This side plate of a gas-pipe crawler's track shuts the flameproof motor bay, tested at 10 bar, and carries both end shafts. From the track's middle, y toward the drive and z toward the upper run, it meets a 32 × 9 mm bearing at y = 165, a 12 mm idler axle at y = −165 ± 3 that an M4 screw pulls forward, its cover's M4 screws at z = ±19, and an M12 × 1.5 gland at (−100, 9); the case has M5 threads at y = −102, −48, 23, 48, 122 and through bolts at −119 and 98, all at z = ±27, and 5 mm dowels at (110, ±22). The bay's mouth spans y = −121 to 101.5 and z = ±21.5, with an O-ring in its first 3.4 mm, then 12.5 mm of flame path, but the last 8 mm are a ledge 8 mm deep, with the motor's seat behind; thirty are needed a year.

One piece does both jobs, so bearing seat and lid share the same dowels. I mill it from 6061: at thirty a year no tooling pays.

The plate is 10 mm thick, which takes 8 of the bearing's 9 mm in a blind seat and gives the gland 10 mm of thread. Its spigot enters the bay by 15.9 mm with 0.1 mm of gap all round, so 12.5 mm of path lie behind the O-ring. At the drive end a wall that deep would run into the motor's seat. There the spigot stops at 7.9 mm and the path turns along the ledge. On a ledge that ends at y = 101.5 that is 4.5 mm down and 7.8 mm across, 0.2 mm short of 12.5 mm. In the two corners there, side skirts that stop at the ledge are far worse: the flame can slip past a skirt's end, 2.5 mm across the ledge and 4.5 mm up, which is 7 mm of path and 5.5 mm short. So the side skirts run on at full depth to y = 99.9, with round ends, and the part on the ledge reaches y = 104.4. For this I ask the case's designer for two slots, 2.7 mm wide and 16 mm deep, that end at y = 100, and for a ledge that ends at y = 104.5 instead of 101.5; without them the lid doesn't go in. The slots stay clear of the mouth's 5.5 mm corners and can be milled. Beside the 5.5 mm bolt holes at y = 98 they leave the case 2.75 mm of metal, which 10 bar bends with 1 × 5.5²/(2 × 2.75²) = 2 MPa. The shortest path at this end is 8.6 mm along the ledge and round a skirt's end and 4.5 mm up, 13.1 mm in all.

The spigot is hollowed to a 2.5 mm skirt. Within it, a 4 mm pocket saves mass and leaves 6 mm over the bay. At 10 bar, a strip held by the screws at ±27 mm bears 6 × (22.5 × 27 − 22.5²/2)/6² = 59 MPa. The M5 heads are countersunk, and a slot lets the idler axle move.

The part in build123d (millimetres):

```python
"""Track gland plate. The motor bay's lid; at the drive end its spigot is shorter, and lies on a ledge, but its side skirts run on in slots."""

import math
from build123d import *

CLEAR = {3: 3.4, 4: 4.5, 5: 5.5, 6: 6.6, 8: 9.0}
SUNK_HEAD = 2.24  # ISO 10642, times the thread
BEARINGS = {"6900": (10, 22, 6, 13.8), "6001": (12, 28, 8, 17.1), "6002": (15, 32, 9, 20.4), "6005": (25, 47, 12, 32), "6008": (40, 68, 15, 49), "3201": (12, 32, 15.9, 18.4)}
TIGHT = 0.03
SNUG = 0.02  # bearing seats N7, under the ring's size
FLAME_PATH = 12.5
FLAME_GAP = 0.1
GROOVE_DEEP = 1.15
REBATE = 3.4
LEAD_IN = 1.5
TRACK_HALF = 165  # middle to each pulley
BAY_ENDS = (-121, 93.5)
BAY_HIGH = 21.5
BAY_CORNER, BAY_LEDGE, BAY_LEDGE_DEEP, BAY_SKIRT = 5.5, 11, 8, 2.5
SLOT_END = 100  # of the case's two slots, which take the side skirts past the bay
SIDE, SIDE_R = 10, 37
WALL_LINE = 27
BOLT_Y, FORK_Y = (-119, 98), (-119, 23)
SIDE_SCREWS = [(y, s * WALL_LINE) for y in (-102, -48, 48, FORK_Y[1], 122) for s in (-1, 1)]
SIDE_DOWELS = ((110, -22), (110, 22))
TRACK_GLAND_Y = -100
TRACK_GLAND_Z = 9  # off the middle, so that on the crawler's top track the gland clears the bar beneath
HUB_SCREW = 19
TENSION_SEAT = -197


def cos(degrees):
    return math.cos(math.radians(degrees))


def sin(degrees):
    return math.sin(math.radians(degrees))


def circle_of(radius, count, start=45, centre=(0, 0)):
    return [(centre[0] + radius * cos(start + 360 * k / count), centre[1] + radius * sin(start + 360 * k / count)) for k in range(count)]


REBATE_WIDE = GROOVE_DEEP - FLAME_GAP
WAYS = {"+X": (1, 0, 0), "-X": (-1, 0, 0), "+Y": (0, 1, 0), "-Y": (0, -1, 0), "+Z": (0, 0, 1), "-Z": (0, 0, -1)}


def across(axis, level):
    return {"X": Plane.YZ.offset(level), "Y": Plane.XZ.offset(-level), "Z": Plane.XY.offset(level)}[axis]


def at(point, z="+Z", x=None):
    """A place whose own z and x point the given ways."""
    z = Vector(WAYS.get(z, z))
    x = Vector(WAYS.get(x, x)) if x else Vector(0, 1, 0) if abs(z.Y) < 1e-9 and abs(z.X) > 1e-9 else Vector(1, 0, 0) if abs(z.X) < 1e-9 else Vector(0, 0, 1)
    return Plane(point, x, z).location


def on(face, level, points):
    """Places on the face that looks the given way, with z out of it."""
    return [at(across(face[1], level).from_local_coords(tuple(p[:2])), face) for p in points]


def outline(corners):
    """A polygon; a third number rounds its corner."""
    runs = []
    for before, corner, after in zip([corners[-1], *corners], corners, [*corners[1:], corners[0]]):
        p = Vector(*corner[:2])
        if len(corner) < 3:
            runs.append((p,))
            continue
        a, b = (Vector(*before[:2]) - p).normalized(), (Vector(*after[:2]) - p).normalized()
        half, radius = math.acos(a.dot(b)) / 2, corner[2]
        runs.append((p + a * (radius / math.tan(half)), p + (a + b).normalized() * (radius / math.sin(half) - radius), p + b * (radius / math.tan(half))))
    edges = [Edge.make_three_point_arc(*run) for run in runs if len(run) == 3]
    edges += [Edge.make_line(a[-1], b[0]) for a, b in zip(runs, [*runs[1:], runs[0]]) if (a[-1] - b[0]).length > 1e-6]
    return Face(Wire(edges))


def rectangle(u0, u1, v0, v1, radius=0):
    return outline([(u, v, radius) if radius else (u, v) for u, v in ((u0, v0), (u1, v0), (u1, v1), (u0, v1))])


def band(*circles):
    """The outline of a band laid round circles (u, v, radius), which are listed anticlockwise."""
    touches = []
    for a, b in zip(circles, [*circles[1:], circles[0]]):
        touches.append(math.degrees(math.atan2(b[1] - a[1], b[0] - a[0]) - math.acos((a[2] - b[2]) / math.dist(a[:2], b[:2]))))
    rim = lambda c, angle: circle_of(c[2], 1, angle, c)[0]
    edges = []
    for k, c in enumerate(circles):
        start, sweep = touches[k - 1], (touches[k] - touches[k - 1]) % 360
        edges.append(Edge.make_three_point_arc(rim(c, start), rim(c, start + sweep / 2), rim(c, start + sweep)))
        edges.append(Edge.make_line(rim(c, touches[k]), rim(circles[(k + 1) % len(circles)], touches[k])))
    return Face(Wire(edges))


def slot(a, b, width):
    return band((*a, width / 2), (*b, width / 2))


def pad(axis, start, end, sketch, mode=Mode.ADD):
    """Extrudes a sketch between two levels of an axis."""
    extrude([face.moved(across(axis, min(start, end)).location) for face in sketch.faces()], abs(end - start), dir=WAYS["+" + axis], mode=mode)


def pocket(axis, start, end, sketch):
    pad(axis, start, end, sketch, Mode.SUBTRACT)


def section(corners):
    """Half of a round piece as (radius, z); a third number chamfers its corner."""
    points = []
    for before, corner, after in zip([corners[-1], *corners], corners, [*corners[1:], corners[0]]):
        p = Vector(corner[0], 0, corner[1])
        points += [p + (Vector(q[0], 0, q[1]) - p).normalized() * corner[2] for q in (before, after)] if len(corner) > 2 else [p]
    return Face(Wire.make_polygon(points))


def bore(places, *corners):
    """Holes of one section, which runs from z = 0 down into the face."""
    tool = Solid.revolve(section([(0, 0), *corners]), 360, Axis.Z)
    add([tool.moved(place) for place in places], mode=Mode.SUBTRACT)


def drill(places, diameter, depth, lead_in=0):
    r = diameter / 2
    bore(places, *([(r + lead_in, 0), (r, -lead_in)] if lead_in else [(r, 0)]), (r, -depth), (0, -depth))


def countersink(places, size, depth, below=0):
    head, r = SUNK_HEAD * size / 2 + below, CLEAR[size] / 2
    bore(places, (head, 0), (r, r - head), (r, -depth), (0, -depth))


def bay_mouth(grow=0):
    return rectangle(BAY_ENDS[0] - grow, BAY_ENDS[1] + BAY_LEDGE + grow, -BAY_HIGH - grow, BAY_HIGH + grow, BAY_CORNER + grow)


def side_plate():
    """The plate without its spigot; z = 0 lies on the case and z points out of it, x runs toward the upper run and is the brief's z."""
    flat = lambda points: [(z, y) for y, z in points]
    pad("Z", 0, SIDE, slot((0, -TRACK_HALF), (0, TRACK_HALF), 2 * SIDE_R))
    pocket("Z", 0, SIDE, rectangle(-6.5, 6.5, TENSION_SEAT - 12, TENSION_SEAT, 3.1))
    pocket("Z", 0, SIDE, slot((0, -TRACK_HALF - 3), (0, -TRACK_HALF + 3), 12.1))
    drill(on("-Y", TENSION_SEAT, [(0, SIDE / 2)]), CLEAR[4], 26)
    drill(on("-Z", 0, [(0, TRACK_HALF)]), BEARINGS["6002"][1] - SNUG, 8.1, 0.5)
    drill(on("-Z", 0, [(0, TRACK_HALF)]), 26, 8.6)
    countersink(on("+Z", SIDE, flat(SIDE_SCREWS)), 5, SIDE)
    drill(on("+Z", SIDE, [(s * WALL_LINE, y) for y in BOLT_Y for s in (-1, 1)]), CLEAR[5], SIDE)
    drill(on("+Z", SIDE, [(s * HUB_SCREW, -TRACK_HALF) for s in (-1, 1)]), 4, SIDE)
    drill(on("-Z", 0, flat(SIDE_DOWELS)), 5 + TIGHT, SIDE, 0.5)


half, front, deep, ledge = BAY_HIGH - FLAME_GAP, BAY_ENDS[0] + FLAME_GAP, REBATE + FLAME_PATH, BAY_LEDGE_DEEP - FLAME_GAP
inner, tip = half - BAY_SKIRT, SLOT_END - FLAME_GAP
# Below the ledge the skirt is open at the drive end, and its two sides have round ends
right = [(half, front, BAY_CORNER - FLAME_GAP), (half, tip, BAY_SKIRT / 2), (inner, tip, BAY_SKIRT / 2), (inner, front + BAY_SKIRT, 5.2)]
skirt = outline([*right, *[(-u, v, r) for u, v, r in reversed(right)]])
with BuildPart() as part:
    side_plate()
    pad("Z", -LEAD_IN, 0, bay_mouth(REBATE_WIDE - FLAME_GAP).rotate(Axis.Z, 90))
    pad("Z", -ledge, 0, rectangle(-half, half, front, BAY_ENDS[1] + BAY_LEDGE - FLAME_GAP, BAY_CORNER - FLAME_GAP))
    pocket("Z", -ledge, 0, rectangle(-inner, inner, front + BAY_SKIRT, BAY_ENDS[1] + FLAME_GAP, 5.2))
    pad("Z", -deep, -ledge, skirt)
    pocket("Z", 0, 4, rectangle(-16, 16, TRACK_GLAND_Y + 12, BAY_ENDS[1] - 2, 8.5))
    drill(on("+Z", SIDE, [(TRACK_GLAND_Z, TRACK_GLAND_Y)]), 12, SIDE)

result = part.part
```
